A meter plug needs a metal socket on a live copper strip, and that socket is yours. The strip is 1.2 mm thick and 6.8 mm wide, with a 2.6 mm hole. Heights count from its top face, at the hole's centre.

The plug has a 4 mm pin with its own springs and wants a rigid bore of 4.0 to 4.1 mm. The pin reaches 20 mm below the mouth of an insulating sleeve, and that mouth stands 22.8 mm high. Your metal must end at least 4 mm below the mouth, out of a finger's reach.

The sleeve is pushed on from above and must stay on when plugs are pulled. Its bore is 5.35 mm between heights 3.0 and 5.4 mm and narrows to 5.1 mm above that. Just below 3.0 mm it has an inward bead, 5.1 mm across. An inner shoulder sits at 18.5 mm. The joint to the strip must be permanent and conduct well. We make 300,000 a year.

A rigid round bore suits turning from bar, in one chucking. Brass C260 has no lead, so a 2.5 mm tail can be riveted through the strip into a 3.8 mm head. A 4.3 mm shank bears on the top face and carries the current across.

The bore is 4.05 mm and keeps the drill's 118° point. Its full diameter ends 2.6 mm above the strip, 20.2 mm below the sleeve's mouth. The tube is 4.9 mm outside, which leaves 6 mm² of brass and clears the sleeve's narrow part. It ends at 18.5 mm, against the sleeve's shoulder and 4.3 mm below the mouth.

A 5.4 mm barb between 3.2 and 5.2 mm is 0.05 mm tight in the sleeve. Its square lower face catches the bead, and a 1.4 mm taper above it leads the sleeve on. The part is tinned before riveting.

The part in build123d (millimetres):

```python
"""Test socket."""

from math import radians, tan
from build123d import *

CORNER = 0.25
BAR_T = 1.2
SHANK_D, SHANK_H, HEAD_D, HEAD_H = 4.3, 1.8, 3.8, 1
SLEEVE_L = 21
TAIL_D, TUBE_D, TUBE_TOP, BORE_D, MOUTH_D, PLUG_DEPTH = 2.5, 4.9, 18.5, 4.05, 4.3, 20.2
BORE_FLOOR, DRILL_POINT = SHANK_H + SLEEVE_L - PLUG_DEPTH, 118
BARB_D, BARB_FROM, BARB_TO, BARB_LEAD = 5.4, 3.2, 5.2, 1.4


def profile(points, radius=CORNER):
    """A face with rounded corners; a third number is that corner's own radius."""
    with BuildSketch(mode=Mode.PRIVATE) as sketch:
        with BuildLine():
            FilletPolyline([p[:2] for p in points], radius=[(*p, radius)[2] for p in points], close=True)
        make_face()
    face = sketch.face()
    return face if face.normal_at().Z > 0 else -face


def turned(points):
    with BuildPart(mode=Mode.PRIVATE) as piece:
        with BuildSketch(Plane.XZ):
            add(profile(points, 0))
        revolve()
    return piece.part


def socket_body():
    """The socket from the bar upward and down its bore, as radius and height."""
    outside = [(TAIL_D / 2, 0), (SHANK_D / 2, 0), (SHANK_D / 2, SHANK_H), (TUBE_D / 2, SHANK_H), (TUBE_D / 2, BARB_FROM), (BARB_D / 2, BARB_FROM),
               (BARB_D / 2, BARB_TO), (TUBE_D / 2, BARB_TO + BARB_LEAD), (TUBE_D / 2, TUBE_TOP)]
    point = BORE_D / 2 / tan(radians(DRILL_POINT / 2))
    return outside + [(MOUTH_D / 2, TUBE_TOP), (BORE_D / 2, TUBE_TOP - (MOUTH_D - BORE_D) / 2), (BORE_D / 2, BORE_FLOOR), (0, BORE_FLOOR - point)]


head = [(0, -BAR_T - HEAD_H), (HEAD_D / 2, -BAR_T - HEAD_H, 0.7), (HEAD_D / 2, -BAR_T), (TAIL_D / 2, -BAR_T)]

result = turned(head + socket_body())
```
